The probe head of an inspection drone swivels on a 15 mm hard-anodised ball, which lies at the front of a 15.3 mm bore. Design the piece that backs the ball from behind: it takes up to 47 N along the bore while the ball tilts 15 degrees and turns 10, and a cable plug 5.8 mm across must pass through its middle. Two stop pins, 2 mm thick, stand 1.5 mm out of the ball's sides, level with its centre and square to the bore when the ball is straight. They reach into windows in the housing, which end 3.6 mm behind the ball's centre. A spring sleeve slides over the outside of the bored housing as far as 35 mm behind the ball's centre, so a radial hole in the housing, for an M3 screw, lies 40 mm behind it. Gel and dust may get in, nothing can be greased, and 30 are made a year.

The ball has to turn under load without grease, which points to acetal against hard anodising. The seat is round all over, so it is turned and bored from rod in one set-up, and the cone comes out true to the outside.

The front is a cone of 30 degrees half angle. It touches the ball on a ring 13 mm across, where 47 N along the bore becomes 94 N square to the surface, spread over 41 mm of line. The cone is set 0.5 mm back, so the ball is never pinched. When the ball is pushed back by that 0.5 mm and tilted towards a stop pin, the pin would meet a front edge 3.5 mm behind the ball's centre at about 14.7 degrees; at the full 15 it would be 0.05 mm into it. So the seat's front lies 3.8 mm behind the centre, which leaves the pin 0.25 mm and keeps the contact ring on the cone. The rear edge of the housing's window stops the pin too, at about 14.2 degrees; at 15 the pin would be 0.1 mm into that edge. The seat can't cure that, so the housing's designer is asked to let the windows reach 0.5 mm further back, to 4.1 mm. That leaves the pin 0.4 mm, for the housing's tolerance and the screw's play in its hole. Until the windows are longer, the ball stops short of 15 degrees.

The body is 15 mm across, a sliding fit in the bore, with a 6.8 mm hole for the plug. It is 40.2 mm long, because the screw can only reach it behind the sleeve. There a 4 mm cross hole takes a short M3 insert in the 4.1 mm wall.

The part in CadQuery (millimetres):

```python
"""Swivel seat."""

import math
import cadquery as cq

SLIDE = 0.5  # how far the cone is set back from the ball, along the bore
BALL_D = 15
LEAD_BORE = 6.8
HEAD_D = 24
SEAT_FROM, SEAT_TO, SEAT_CONE, SEAT_SCREW = -44, -3.8, 30, -40  # at SEAT_TO the front clears the stop pins at full tilt


def sin(angle):
    return math.sin(math.radians(angle))


def tan(angle):
    return math.tan(math.radians(angle))


SEAT_HEAD = (0, 0.5 - HEAD_D / 2, SEAT_SCREW)
SEAT_APEX = -BALL_D / 2 / sin(SEAT_CONE) - SLIDE  # of the cone that backs the ball
SEAT_LIP = [((SEAT_TO - SEAT_APEX) * tan(SEAT_CONE), SEAT_TO), (LEAD_BORE / 2, SEAT_APEX + LEAD_BORE / 2 / tan(SEAT_CONE))]


def turned(points):
    """Revolves a profile of (radius, z) about z."""
    return cq.Workplane("XZ").polyline(points).close().revolve(360, (0, 0), (0, 1))


r = BALL_D / 2
seat = turned([(LEAD_BORE / 2, SEAT_FROM), (r, SEAT_FROM), (r, SEAT_TO), *SEAT_LIP])
seat = seat.cut(cq.Workplane("XZ", origin=SEAT_HEAD).circle(4 / 2).extrude(-HEAD_D / 2))  # for an M3 insert

result = seat
```
